This is the joint body between a monitor arm's lower arm and its two lifting links. Datum: the swivel axis and the shoulder that rests on the swivel bearing.

- **Below:** a plastic bush, bore 30 mm at the shoulder, 1° taper a side, 32 mm deep, flange 48 mm. A set screw's tip acts 18.2 mm down, to add drag and stop lift-off.
- **Links:** pivots 49 mm ahead, 59 and 25 mm up, with 30.5 mm between the bearing flanges. The upper pivot is a 6 mm pin in bushes of 8 mm outside diameter. The lower is an M5 shoulder screw from each side. The links swing from 45° up to 30° down.
- **Spring block:** 16 mm wide, 17 mm high, its back 22 mm behind its pin. The pin starts 50 mm ahead and 38.5 mm up, and travels 22 mm down a line whose top leans 12° back. A parallel M8 bolt, 14.5 mm behind the pin, drives it. The bolt's head and a 14 x 5 mm collar each bear on a 14 mm washer.

Loads: 57 N m at the swivel, 1.1 kN from the spring. 60,000 a year.

One body has to hold a spigot, two pivots and a guided block in line, so I cast it in A380, on its side. Slides form the underside, the block's pocket and the bolt's seat.

The spigot is a hollow tube, turned to leave 0.15 mm of play a side. A groove 7 mm wide takes the set screw's tip, for drag and against lift-off. The tube is thinnest there, and even the full 57 N m would give less than 60 MPa.

Above its round foot the body is 30 mm wide. The pocket is 16.4 mm wide at its back, so the block cannot turn with the bolt, and the back wall takes the spring's thrust. It is open to the front, for the spring and for assembly. The cheeks beside it are about 6 mm thick at the lower pivot, which is all the M5 screws have to hold in.

A 4 mm bridge over the block carries the bolt, with a washer on each face, because its load reverses as the links swing. A 4 mm hole in the back lets grease reach the collar. It crosses the hollow behind the pocket, 5 to 9 mm in, so the grease needs a nozzle slimmer than the hole that reaches 10 mm deep. Powder coat is masked from the spigot and its shoulder, where it would take about half the play, and from bores and threads.

The part in FreeCAD (millimetres):

```python
"""Elbow."""

import FreeCAD as App
import Part
from FreeCAD import Vector
from math import radians, tan

DRAFT = 1.5
ELBOW_R = 15
TAPER = 1
SPIGOT_PLAY = 0.15
STOCK = 0.3
ELBOW_SPIGOT = 32
ELBOW_RING = 1.2
GROOVE_DEPTH = 1.9
GROOVE_W = 7
SET_SCREW_Z = 17
GAP = 34
PIVOT_X = 49
PIVOT_Z = 59
CHEEK = 15
LOBE_R = 7
BUSH_D = 8
SCREW_M = 5
FOOT_R, CHIN_R, BOSS_R, BOSS_X, SKIN = 24.5, 8, 12, 25.5, 1
ANCHOR_DROP, OFFSET_MIN, TRAVEL, BOLT_LEAN = 12, 8.5, 22, 12
BLOCK_W = 16
BLOCK_H = 17
BLOCK_BACK = -22
BOLT_U = -14.5
BOLT_HOLE = 8.6
BRIDGE_UNDER = 15
BOLT_SEAT = 19
BOSS_TOP = 24
GREASE_Z = 46.5
ROOT2 = 2 ** 0.5
ORIGIN, X, Y, Z = Vector(0, 0, 0), Vector(1, 0, 0), Vector(0, 1, 0), Vector(0, 0, 1)
TRACK = App.Placement(
    Vector(PIVOT_X + 1, 0, PIVOT_Z - ANCHOR_DROP - OFFSET_MIN), App.Rotation(Y, -BOLT_LEAN)
)


def lean(length, angle=DRAFT):
    return length * tan(radians(angle))


def on_track(shape):
    """A shape given in the track's frame, moved to its place."""
    shape = shape.copy()
    shape.Placement = TRACK.multiply(shape.Placement)
    return shape


def upright(shape):
    """Tips a shape drawn in plan into a side view: y becomes z, and z becomes -y."""
    return shape.rotated(ORIGIN, X, 90)


def outline(*corners, inset=0):
    """A closed outline through corners (x, y) or (x, y, radius); an inset needs convex corners."""
    points = [Vector(c[0], c[1], 0) for c in corners]
    bends = []
    for i, corner in enumerate(corners):
        point = points[i]
        back = (points[i - 1] - point).normalize()
        ahead = (points[(i + 1) % len(points)] - point).normalize()
        inward = (back + ahead).normalize()
        sine, cosine = inward.cross(back).Length, inward.dot(back)
        point = point + inward * (inset / sine)
        if len(corner) == 3:
            radius = corner[2] - inset
            reach = radius * cosine / sine
            middle = point + inward * (radius / sine - radius)
            bends.append((point + back * reach, middle, point + ahead * reach))
        else:
            bends.append((point,))
    edges = []
    for bend, following in zip(bends, bends[1:] + bends[:1]):
        if len(bend) == 3:
            edges.append(Part.Arc(*bend).toShape())
        edges.append(Part.LineSegment(bend[-1], following[0]).toShape())
    return Part.Wire(edges)


def teardrop(x0, r0, x1, r1):
    """Two circles on the x axis and the tangents between them."""
    s = (r0 - r1) / (x1 - x0)
    c = (1 - s * s) ** 0.5
    back, front = Vector(x0 + r0 * s, r0 * c, 0), Vector(x1 + r1 * s, r1 * c, 0)
    back_low, front_low = Vector(back.x, -back.y, 0), Vector(front.x, -front.y, 0)
    return Part.Wire([
        Part.Arc(back, Vector(x0 - r0, 0, 0), back_low).toShape(),
        Part.LineSegment(back_low, front_low).toShape(),
        Part.Arc(front_low, Vector(x1 + r1, 0, 0), front).toShape(),
        Part.LineSegment(front, back).toShape(),
    ])


def prism(wire, start, end):
    """An outline, extruded along z from start to end."""
    return Part.Face(wire.translated(Vector(0, 0, start))).extrude(Vector(0, 0, end - start))


def lofted(*levels):
    """A ruled solid through (z, outline) levels."""
    return Part.makeLoft([wire.translated(Vector(0, 0, z)) for z, wire in levels], True, True)


def crowned(corners, half, round_off=0):
    """A side view, extruded each way from the parting at y = 0 with draft."""
    part = lofted((0, outline(*corners)), (half, outline(*corners, inset=lean(half))))
    if round_off:
        cheek = max(part.Faces, key=lambda face: face.CenterOfMass.z)
        part = part.makeFillet(round_off, cheek.Edges)
    return upright(part.fuse(part.mirror(ORIGIN, Z)))


def turned(*corners):
    """An outline (radius, z), revolved about z."""
    points = [Vector(r, 0, z) for r, z in corners]
    return Part.Face(Part.makePolygon(points + points[:1])).revolve(ORIGIN, Z, 360)


def plug(d, start, end, draft=0):
    """A cylinder along z that narrows from start to end by its draft."""
    return turned((0, start), (d / 2, start), (d / 2 - lean(abs(end - start), draft), end), (0, end))


def ring(bore, outside, thickness):
    return turned((bore / 2, 0), (outside / 2, 0), (outside / 2, thickness), (bore / 2, thickness))


def spigot_r(r, z):
    return r - SPIGOT_PLAY - lean(z, TAPER)


def spigot_waste(r, length, groove):
    """What machining takes off a spigot that rises from z = 0: its stock, the set screw's groove and a lead-in."""
    low, high, floor, lead = groove - GROOVE_W / 2, groove + GROOVE_W / 2, r - GROOVE_DEPTH, spigot_r(r, length - 1)
    return turned(
        (spigot_r(r, 0), 0),
        (spigot_r(r, low), low),
        (floor, low),
        (floor, high),
        (spigot_r(r, high), high),
        (lead, length - 1),
        (lead - 2, length + 1),
        (30, length + 1),
        (30, 0),
    )


def elbow_pocket():  # the block's track, open to the front; in the track's frame
    back, front, half = BLOCK_BACK - 0.02, 60, BLOCK_W / 2 + 0.2
    roof, floor, bridge = BLOCK_H / 2, -TRAVEL - BLOCK_H / 2, -3.5
    grow = lean(front - back)
    side = outline(
        (back, floor),
        (front, floor - lean(front - back, BOLT_LEAN + DRAFT)),
        (front, 45),
        (bridge, 43),
        (bridge, roof + lean(bridge - back)),
        (back, roof),
    )
    plan = outline((back, -half), (front, -half - grow), (front, half + grow), (back, half))
    collar = outline((back, -7.4), (0, -7.9), (0, 7.9), (back, 7.4))
    return (
        upright(prism(side, -20, 20))
        .common(prism(plan, -60, 50))
        .fuse(prism(collar, 0, BRIDGE_UNDER))  # room for the bolt's collar
    )


def elbow_cores():  # hollow from below, in and round the spigot's tube
    foot = lofted(
        (-SKIN, teardrop(0, FOOT_R - 3, 20.5, 10.5)),
        (0.5, teardrop(0, FOOT_R - 3.1, 20.5, 10.4)),
        (7.5, teardrop(4.5, 18.3, 20.5, 10)),
    )
    front = lofted(
        (-SKIN, outline((5, -11.5), (31.6, -11.5, 2), (31.6, 11.5, 2), (5, 11.5))),
        (40, outline((5, -10.4), (24, -10.4, 2), (24, 10.4, 2), (5, 10.4))),
    )
    slot = lofted(
        (20, outline((18.3, -6.5, 1.5), (23.6, -6.5, 1.5), (23.6, 6.5, 1.5), (18.3, 6.5, 1.5))),
        (49, outline((18.9, -5, 1.5), (22.3, -5, 1.5), (22.3, 5, 1.5), (18.9, 5, 1.5))),
    )
    slope = (
        Part.makeBox(300, 300, 100, Vector(-150, -150, 0))
        .rotated(ORIGIN, Y, -45)
        .translated(Vector(PIVOT_X, 0, PIVOT_Z + (LOBE_R - 3.5) * ROOT2))
    )
    return (
        foot.fuse(front)
        .cut(plug(2 * ELBOW_R + 1.5, -SKIN, 40, -DRAFT))
        .fuse(plug(22, -ELBOW_SPIGOT, 32, DRAFT))
        .cut(slope)
        .fuse(slot)
    )


def bolt_recess():
    """Upright, so that a slide can leave it; its floor is square to the bolt."""
    seat = TRACK.multVec(Vector(BOLT_U, 0, BOLT_SEAT))
    above = on_track(Part.makeBox(100, 100, 100, Vector(BOLT_U - 50, -50, BOLT_SEAT)))
    return plug(15.2, -3, 50, -3).translated(seat).common(above)


def elbow_casting():
    front, ridge = PIVOT_X + LOBE_R, PIVOT_Z - PIVOT_X + LOBE_R * ROOT2  # the back slopes at 45 degrees: z = x + ridge
    block = crowned([(-50, -15), (-2, -15), (-2, BOSS_TOP), (-50, BOSS_TOP)], BOSS_R + 1)
    boss = prism(teardrop(BOSS_X, BOSS_R, 70, BOSS_R), 25, 70).common(on_track(block))
    body = crowned(
        [(-11, -SKIN), (front, -SKIN, CHIN_R), (front, front + ridge, LOBE_R), (-11, ridge - 11)],
        CHEEK,
        round_off=1.5,
    )
    foot = lofted(
        (-SKIN, teardrop(0, FOOT_R, 26, CHEEK - 1)),
        (1.5, teardrop(0, FOOT_R, 26, CHEEK - 1)),
        (9.5, teardrop(5.5, 21, 26, CHEEK - 1)),
        (14, teardrop(9, CHEEK - 0.5, 26, CHEEK - 1)),
    )
    return (
        body.fuse(foot)
        .fuse(boss)
        .fuse(plug(2 * (spigot_r(ELBOW_R, -SKIN) + STOCK), -SKIN, -ELBOW_SPIGOT, TAPER))
        .cut(elbow_cores())
        .cut(on_track(elbow_pocket()))
        .cut(bolt_recess())
    )


elbow = (
    elbow_casting()
    .cut(spigot_waste(ELBOW_R, ELBOW_SPIGOT, ELBOW_RING + SET_SCREW_Z).rotated(ORIGIN, X, 180))
    .cut(ring(50, 140, 2).rotated(ORIGIN, X, 180))
)
for z, d in ((PIVOT_Z, BUSH_D), (PIVOT_Z - GAP, SCREW_M)):
    elbow = elbow.cut(Part.makeCylinder(d / 2, 2 * CHEEK, Vector(PIVOT_X, -CHEEK, z), Y))

bolt_hole = on_track(plug(BOLT_HOLE, BOSS_TOP, -45).translated(Vector(BOLT_U, 0, 0)))
elbow = elbow.cut(bolt_hole)

# leads to the bolt's collar
grease_hole = Part.makeCylinder(2, 15, Vector(BOSS_X - BOSS_R - 1, 0, GREASE_Z), X)
elbow = elbow.cut(grease_hole)

result = elbow.removeSplitter()
Part.show(result)
```
